- With a flat film beneath, hold and insulate 29 aluminium busbars and two printed circuits (outlines supplied) over 28 battery cells.
- Datum: module centre, x along the rows. Terminals, 20 mm across, at x = ±26, ±78 … ±338 and y = ±26, ±149, are laser welded from above.
- Bars are 1.5 mm thick, the two pole bars 2 mm. They reach y = ±165. Arches up to 21 mm long, midway between terminals, must move. Pole bars bend upward from x = 370.
- Circuits, 39 mm wide, run along y = ±87.5. Their side arms must flex 0.65 mm. Four sensors, 17 × 12 mm, stand 1.2 mm high.
- 30 nickel tabs, 10 mm wide and 0.2 mm thick, climb from the circuits, also 0.2 mm thick, onto the bars.
- The laminating fixture's pins pass through 3 mm holes in the bars and 4 mm holes in the circuits.
- Vent gas escapes upward through a cross-shaped circuit slot, 30 × 11 mm, over each cell.
- Swelling: 0.1 mm a cell; 500 N at most on a terminal.
- 2.5 kV test; -20 to 60 °C; flame-retardant.
- 50,000 a year.

A moulded cover would need a mould over 0.7 m long. I cut a sheet of PET with a steel-rule die instead, 0.25 mm plus 0.05 mm of hot melt, and let the hot press draw it down over the parts. Plain PET burns, so the sheet and its hot melt are of a flame-retardant grade, VTM-0 to UL 94.

It ramps down at 45° and bonds on 3.4 mm beyond the outer bars. The ramps are the thinnest place, 0.21 mm: 2.5 / 0.21 = 12 kV/mm.

Oval openings, 31 × 21 mm, let the laser reach the terminals. All but four run into a 22 × 39 mm opening that frees a bar's arch. Further windows free the circuit arms and clear the sensors. The film cannot insulate the terminals and arches that it leaves bare, nor the pole bars beyond its edge at x = 362, with about 90 V across the module. So I ask the module's designer for an insulating cover over them all, fitted once they are welded and connected: vacuum-formed from flame-retardant sheet, 340 mm wide, from x = -367 to 405. It must clear the arches, which rise 13.5 mm above the bars' underside, and the pole bars, which rise 32 mm, with their screws. Above each vent it needs an opening of 30 × 11 mm, too narrow for a 12 mm test finger.

Over each vent a single-knife cross, 27 × 8 mm, follows the circuit's slots, so gas can push the flaps up.

Between the bars the sheet is unslit, which keeps it in one piece but pulls on the terminals. I estimate up to 440 N in all; this, venting and insulation need testing.

The model, in build123d, is of the film alone:

```python
"""Upper film. Laid on flat; the hot press draws it down over what lies under it."""

from build123d import *

CELLS, PITCH, TERMINALS, ROW_Y = 14, 52, 123, 87.5
ROWS = FAR, NEAR = 1, -1
INNER_Y, OUTER_Y = ROW_Y - TERMINALS / 2, ROW_Y + TERMINALS / 2
CELL_X = [(i - (CELLS - 1) / 2) * PITCH for i in range(CELLS)]
OUTER_X = [x + PITCH / 2 for x in CELL_X[::2]]
INNER_X = [x + PITCH / 2 for x in CELL_X[1:-1:2]]
BAR_T, OUTPUT_T = 1.5, 2  # 2.1 and 2 A a mm2 at 120 A
BAR_L, BAR_W, BAR_R = 88, 38, 3
BAR_IN = 22  # from a terminal to the edge that faces the trunk
BAR_OUT, BAR_EDGE = BAR_W - BAR_IN, TERMINALS / 2 - BAR_IN
CROSS_L = 2 * (INNER_Y + BAR_IN)
SERIES_PINS, CROSS_PINS, OUTPUT_PIN = [(-35, 11), (35, -11)], [(-42, 13), (42, 13)], (6, 17)
OUTPUT_BACK, OUTPUT_FRONT = 23, 14
LUG_W = 30
LUG_END = 62
FPC_T = 0.2
TRUNK_W = 39
TRUNK_END = 356
TAIL_R = 4
JOG_TO = -416
VENT_L, VENT_W, VENT_SLOT = 30, 11, 3
LOCATOR_X, LOCATOR_Y, LOCATOR_D = (-285, -33, 292), 9.5, 4
LAND_L, LAND_W, LAND_Y = 18, 13, 28
ARM_W = 6.5
KNEE_X = 23
BRANCH_R = 0.9
TAP_X = 22  # from the middle of a series busbar
CROSS_TAP_X, BAR_TAP_X = CELL_X[0] - 4, CELL_X[-1] - 8
FAR_TAPS = ([(x - TAP_X, 1, 1, x == OUTER_X[1]) for x in OUTER_X]
            + [(x + TAP_X, -1, 1, False) for x in INNER_X[:-1]] + [(INNER_X[-1] - TAP_X, -1, 1, False)]
            + [(CROSS_TAP_X, -1, 1, False), (BAR_TAP_X, -1, -1, True)])
NEAR_TAPS = ([(x + TAP_X, -1, 1, False) for x in OUTER_X[:-1]] + [(OUTER_X[-1] - TAP_X, -1, 1, True)]
             + [(x - TAP_X, 1, 1, x == INNER_X[1]) for x in INNER_X]
             + [(CROSS_TAP_X, 1, 1, False), (BAR_TAP_X, 1, -1, False)])
TAPS = {FAR: FAR_TAPS, NEAR: NEAR_TAPS}
TAB_W = 10
TAB_T = 0.2
TAB_R = 1
TAB_FROM, TAB_KNEE, TAB_TO = 27, BAR_EDGE - 0.5, BAR_EDGE + 6  # from the top of the land up onto the busbar
FILM_T = 0.3  # 0.25 of flame-retardant PET with its hot-melt coat
FILM_FROM, FILM_TO, FILM_W, FILM_R = -367, 362, 340, 5
NOTCH_X, NOTCH_FROM, NOTCH_TO, NOTCH_R = -361, 66, 134, 2
WELD_WINDOW = (15.5, 10.5)  # half axes
SERIES_GAP, CROSS_GAP, EAR_D = 22, 17, 4  # openings over the arches and round the fixture's pins
WINDOW_W, WINDOW_R, WINDOW_FROM, WINDOW_TO, SENSOR_WINDOW_FROM = 16.5, 1.5, 9.5, 45, -11
SLIT_L, SLIT_W = VENT_L - VENT_SLOT, VENT_W - VENT_SLOT  # a cross in the upper film over each cell's vent
KNIFE = 0.15  # the cut of a single rule
RAMP, POCKET_PLAY, ARCH_PLAY = 45, 0.1, 0.5  # of the upper film and the tabs; play a side
SERIES_AT = [Pos(x, y) * Rot(0, 0, turn) for xs, y, turn in
             [(OUTER_X, OUTER_Y, 180), (INNER_X, INNER_Y, 0), (INNER_X, -INNER_Y, 180), (OUTER_X, -OUTER_Y, 0)] for x in xs]
CROSS_AT = Pos(CELL_X[0], 0) * Rot(0, 0, -90)
TAPS_AT = [(Pos(x, row * ROW_Y) * Rot(0, 0, 90 * side), OUTPUT_T if x == BAR_TAP_X else BAR_T, sensor)
           for row in ROWS for x, side, _, sensor in TAPS[row]]
VENTS_AT = [(x, row * ROW_Y) for row in ROWS for x in CELL_X]


def patch(x0, x1, y0, y1, r=0):
    """A rectangle between two x and two y, with corners of radius r."""
    with BuildSketch(mode=Mode.PRIVATE) as s:
        with Locations(((x0 + x1) / 2, (y0 + y1) / 2)):
            Rectangle(abs(x1 - x0), abs(y1 - y0))
        if r:
            fillet(s.vertices(), r)
    return s.sketch


def film_outline():
    """Corners (x, y, radius) of both films, with a notch at each tail."""
    half = [(FILM_TO, FILM_W / 2, FILM_R), (FILM_FROM, FILM_W / 2, FILM_R), (FILM_FROM, NOTCH_TO, NOTCH_R),
            (NOTCH_X, NOTCH_TO, NOTCH_R), (NOTCH_X, NOTCH_FROM, NOTCH_R), (FILM_FROM, NOTCH_FROM, NOTCH_R)]
    return half + [(x, -y, r) for x, y, r in reversed(half)]


def branch_windows(sensor_from):
    """(x0, x1, y0, y1) of the windows in which the branches flex; close neighbours share one."""
    windows = []
    for row in ROWS:
        for x, side, way, sensor in sorted(TAPS[row], key=lambda tap: (tap[1], tap[0])):
            x0, x1 = sorted([x + way * (sensor_from if sensor else WINDOW_FROM), x + way * WINDOW_TO])
            y0, y1 = sorted(row * ROW_Y + side * (TRUNK_W / 2 + v) for v in (0, WINDOW_W))
            if windows and windows[-1][2] == y0 and x0 - windows[-1][1] < ARM_W:
                x0 = windows.pop()[0]
            windows.append((x0, x1, y0, y1))
    return windows


def series_window():
    """One opening over both weld pads, the arch and the pin holes of a series busbar."""
    with BuildSketch(mode=Mode.PRIVATE) as s:
        Rectangle(PITCH, 2 * WELD_WINDOW[1])
        with GridLocations(PITCH, 0, 2, 1):
            Ellipse(*WELD_WINDOW)
        add(patch(-SERIES_GAP / 2, SERIES_GAP / 2, -BAR_OUT - ARCH_PLAY, BAR_IN + ARCH_PLAY, WINDOW_R))
        for x, pin in zip((-PITCH / 2, PITCH / 2), SERIES_PINS):
            SlotCenterPoint((Vector(x, 0) + pin) / 2, pin, EAR_D)
    return s.sketch


def film_cut(sensor_from):
    """What both films share: the outline, and openings at branches, pads, arches and the fixture's pins."""
    with BuildSketch(mode=Mode.PRIVATE) as s:
        Polygon([corner[:2] for corner in film_outline()], align=None)
        for x, y, r in film_outline():
            fillet(s.vertices().sort_by_distance((x, y, 0))[0], r)
        add([patch(*window, WINDOW_R) for window in branch_windows(sensor_from)], mode=Mode.SUBTRACT)
        with Locations(SERIES_AT):
            add(series_window(), mode=Mode.SUBTRACT)
        with GridLocations(2 * CELL_X[-1], 2 * INNER_Y, 2, 2):
            Ellipse(*WELD_WINDOW, mode=Mode.SUBTRACT)
        with Locations(CROSS_AT):
            RectangleRounded(CROSS_GAP, BAR_W + 2 * ARCH_PLAY, WINDOW_R, mode=Mode.SUBTRACT)
            with Locations(CROSS_PINS):
                Circle(EAR_D / 2, mode=Mode.SUBTRACT)
        with Locations([(CELL_X[-1] + OUTPUT_PIN[0], row * (INNER_Y + OUTPUT_PIN[1])) for row in ROWS]):
            Circle(EAR_D / 2, mode=Mode.SUBTRACT)
        with Locations([(x, row * ROW_Y) for row in ROWS for x in LOCATOR_X]), GridLocations(0, 2 * LOCATOR_Y, 1, 2):
            Circle(LOCATOR_D / 2, mode=Mode.SUBTRACT)
    return s.sketch


def upper_cut():
    """The upper film as it is cut, flat."""
    with BuildSketch(mode=Mode.PRIVATE) as s:
        add(film_cut(SENSOR_WINDOW_FROM))
        with Locations(VENTS_AT):
            SlotOverall(SLIT_L, KNIFE, mode=Mode.SUBTRACT)
            SlotOverall(SLIT_W, KNIFE, rotation=90, mode=Mode.SUBTRACT)
    return s.sketch


def mound(x0, x1, y0, y1, r, height):
    """The room that a flat piece takes under a film, which ramps down round it."""
    with BuildPart(mode=Mode.PRIVATE) as p:
        with BuildSketch():
            add(patch(x0, x1, y0, y1, r))
            offset(amount=height + POCKET_PLAY)
        extrude(amount=height, taper=RAMP)
    return p.part


def trunk_mound():
    """A trunk under the film, which sinks into its vent slots."""
    with BuildPart(mode=Mode.PRIVATE) as p:
        add(mound(JOG_TO, TRUNK_END, -TRUNK_W / 2, TRUNK_W / 2, TAIL_R, FPC_T))
        for xs, length, turn in [(CELL_X, VENT_L, 0), (CELL_X, VENT_W, 90), ([TRUNK_END], VENT_L, 0)]:
            with BuildSketch(Plane.XY.offset(FPC_T)), Locations([(x, 0) for x in xs]):
                SlotOverall(length, VENT_SLOT, rotation=turn)
            extrude(amount=-FPC_T, taper=RAMP, mode=Mode.SUBTRACT)
    return p.part


def upper_mounds():
    """Busbars, trunks, lands and tabs, as the upper film covers them."""
    series = mound(-BAR_L / 2, BAR_L / 2, -BAR_OUT, BAR_IN, BAR_R, BAR_T)
    mounds = [at * series for at in SERIES_AT]
    mounds.append(CROSS_AT * mound(-CROSS_L / 2, CROSS_L / 2, -BAR_W / 2, BAR_W / 2, BAR_R, BAR_T))
    for row in ROWS:
        output, trunk = Pos(CELL_X[-1], row * INNER_Y), Pos(0, row * ROW_Y)
        mounds.append(output * mound(-OUTPUT_BACK, OUTPUT_FRONT, -row * LUG_W / 2, row * BAR_IN, BAR_R, OUTPUT_T))
        mounds.append(output * mound(0, LUG_END, -LUG_W / 2, LUG_W / 2, BAR_R, OUTPUT_T))
        mounds.append(trunk * trunk_mound())
        mounds += [trunk * mound(x - way * LAND_L / 2, x + way * KNEE_X, side * TRUNK_W / 3, side * (LAND_Y + LAND_W / 2), BRANCH_R, FPC_T)
                   for x, side, way, sensor in TAPS[row] if not sensor]  # it bridges the slot between land and trunk
    for at, bar_t, _ in TAPS_AT:
        mounds += [at * mound(x, TAB_TO, -TAB_W / 2, TAB_W / 2, TAB_R, z + TAB_T) for x, z in [(TAB_FROM, FPC_T), (TAB_KNEE, bar_t)]]
    return mounds


mounds = upper_mounds()
with BuildPart() as p:
    extrude(patch(FILM_FROM, FILM_TO, -FILM_W / 2, FILM_W / 2), FILM_T)
    with Locations((0, 0, FILM_T)):
        add(mounds)
    add(mounds, mode=Mode.SUBTRACT)
    extrude(upper_cut(), 2 * BAR_T, both=True, mode=Mode.INTERSECT)

result = p.part
```
